A gas cylinder that balances a robot's lower arm swings on this pin, which stands out from one side of a cast bracket.

- Datum: the bracket's near face, with distances outward from it. The bracket's bore is 50 mm and 60 long, open at the far side.
- A spherical roller bearing, 50 x 90 x 28, sits from 26 to 54 mm. A loose spacer ring fills 0 to 26.
- The cylinder's eye ends at 79 mm, with an open 90 mm bore there that must be covered without touching.
- The inner ring and spacer must be clamped against the bracket, from its far side.
- Load: 41 to 53 kN across the pin at the bearing in normal work, 60 kN at peak.
- The pin itself does not turn; the eye swings about 20 degrees.
- Splashes and dust. Yearly need: 300.

The pin is a cantilever. The load acts 40 mm from the bracket: 60 kN x 40 mm = 2,400 N m. On a 50 mm section (12,240 mm³) that bends it with 196 MPa, and an M16 clamping screw adds about 110,000 / 1,960 = 56 MPa of tension. This calls for quenched and tempered 42CrMo4 rather than plain steel.

It is turned from both ends. The long seat is ground to 49.96, so it slides through bearing, spacer and bracket by hand. At 54 mm it steps up to 58, and this shoulder bears on the inner ring. The inner end stops 1 mm short of the bracket's far face and has an M16 thread, 32 deep. A screw and washer there pull the shoulder against ring, spacer and bracket before the pin can bottom. The thread's drilling ends about 17 mm inside the bracket's face, away from the highest stress.

A head 120 across and 23 thick covers the eye's open bore with a 2 mm gap. It has four M8 threads, and is painted.

The part in CadQuery (millimetres):

```python
"""Rear pin. z points outward from the bracket, whose near face lies at z = -80."""

import math
import cadquery as cq

PITCH = {3: 0.5, 4: 0.7, 5: 0.8, 6: 1, 8: 1.25, 10: 1.5, 12: 1.75, 16: 2}  # ISO 261 coarse
SLIP = 0.04

REAR_BEARING = (50, 90, 28)
START, SHOULDER, FLANGE, END = -139, -26, 1, 24
CHAMFER = 1


def tapped(m, depth):
    """A tapped hole down from the origin. It has its thread to depth, and is drilled three pitches deeper."""
    drill = round(m - PITCH[m] + 0.01, 1)
    drilled = depth + 3 * PITCH[m]
    return (
        cq.Workplane("XZ")
        .polyline([
            (0, 0),
            (m / 2, 0),
            (m / 2, -depth),
            (drill / 2, -depth),
            (drill / 2, -drilled),
            (0, -drilled - 0.3 * drill),
        ])
        .close()
        .revolve(360, (0, 0), (0, 1))
    )


seat_r, shoulder_r, flange_r = (REAR_BEARING[0] - SLIP) / 2, 58 / 2, 120 / 2

pin = (
    cq.Workplane("XZ")
    .polyline([
        (0, START),
        (seat_r - CHAMFER, START),
        (seat_r, START + CHAMFER),
        (seat_r, SHOULDER),
        (shoulder_r - CHAMFER, SHOULDER),
        (shoulder_r, SHOULDER + CHAMFER),
        (shoulder_r, FLANGE),
        (flange_r - CHAMFER, FLANGE),
        (flange_r, FLANGE + CHAMFER),
        (flange_r, END - CHAMFER),
        (flange_r - CHAMFER, END),
        (0, END),
    ])
    .close()
    .revolve(360, (0, 0), (0, 1))
)

rear_pin_hole = tapped(8, 12).translate((36, 0, END))
for k in range(4):
    pin = pin.cut(rear_pin_hole.rotate((0, 0, 0), (0, 0, 1), 20 + 90 * k))

# M16 x 40 keeper bolt with a grip of 11
keeper_hole = tapped(16, math.ceil(40 - 11 + 1.5 * PITCH[16]))
pin = pin.cut(keeper_hole.rotate((0, 0, 0), (1, 0, 0), 180).translate((0, 0, START)))

result = pin
```
